People lean on the lid of this bench-side chiller with up to 200 N, and it has to come off for service. Measured in mm from the cabinet's centre line (x), front face (y) and floor (z), the plastic fascia in front has an inner face sloping at 45° that reaches z 554 at y 92.2, and its upper corners are cut from (x ±189.3, z 538) to (±181.3, 554). The side panels' inner faces are at x ±189.3 and end at z 515; the rear panel's outer face is at y 640, with M4 threads at x ±130, z 540. Inside, an upright wall along x 4 ends at z 552.5 and a cross wall at y 123.5 ends at z 552.7. Output is 2,000 units a year.

With two walls standing just below it, the lid need not carry 200 N across its full width. In 1.2 mm DC01 its underside lies at z 552.8, so it sags only 0.3 mm before it rests on the long wall. That wall halves the span, and the sag of a plate under one load grows with the square of its span.

The sheet is laser-cut, bent and powder-coated. At the front a 10 mm flange is bent down at 45° and hooks under the fascia. The lid is set down, pushed forward and held by two screws in the 22 mm rear flange, so no screw shows in front.

The long edges are bent twice, 8 mm across and 16 mm down, to carry on the fascia's cut corners. They then drop to z 505, which puts 10 mm behind the side panels and closes the joint.

The model, in CadQuery:

```python
"""Top."""

from math import radians, sqrt, tan
import cadquery as cq

SIDES = (-1, 1)
HALF = 190.5
HEIGHT = 554
DEPTH = 640
SKIN = 1.2
BEVEL, TOP_BEVEL, SIDE_TOP, LIP_Y = 8, 16, 515, 9
CLEAR = 4.5  # M4
SLOPE_Z = 475
FASCIA_WALL = 3
BROW_Y = LIP_Y + HEIGHT - SLOPE_Z


def fold(plane, length, line, t):
    """Sheet bent along a line, with the metal on the line's left and an inside radius t."""
    p = [cq.Vector(*q) for q in line]
    lefts = [cq.Vector(0, 0, 1).cross(b - a).normalized() for a, b in zip(p, p[1:])]
    far = [q + (a + b) * (t / (1 + a.dot(b))) for q, a, b in zip(p, lefts[:1] + lefts, lefts + lefts[-1:])]
    sheet = cq.Workplane(plane).polyline(p + far[::-1]).close().extrude(length)
    for corners, r in ((p[1:-1], 2 * t), (far[1:-1], t)):
        middles = [plane.toWorldCoords((c.x, c.y, length / 2)).toTuple() for c in corners]
        bends = [sheet.edges(cq.selectors.NearestToPointSelector(m)).val() for m in middles]
        sheet = sheet.newObject(bends).fillet(r)
    return sheet


half, low = HALF - SKIN, SIDE_TOP - 10
nose = BROW_Y + FASCIA_WALL * sqrt(2)  # the front flange hooks under the fascia
front, back = nose + 2 * SKIN * tan(radians(22.5)), DEPTH - SKIN
edge = [(half, low), (half, HEIGHT - TOP_BEVEL), (half - BEVEL, HEIGHT)]

top = fold(
    cq.Plane.named("XZ", (0, back, 0)),
    back - front,
    edge + [(-x, z) for x, z in edge[::-1]],
    SKIN,
)
flanges = fold(
    cq.Plane.named("YZ", (-178, 0, 0)),
    2 * 178,
    [(DEPTH + SKIN, 532), (DEPTH + SKIN, HEIGHT), (nose, HEIGHT), (nose - 7, HEIGHT - 7)],
    SKIN,
)
screw_holes = (
    cq.Workplane("XZ", origin=(0, DEPTH + SKIN, 0))
    .pushPoints([(s * 130, 540) for s in SIDES])
    .circle(CLEAR / 2)
    .extrude(SKIN)
)

result = top.union(flanges).cut(screw_holes)
```
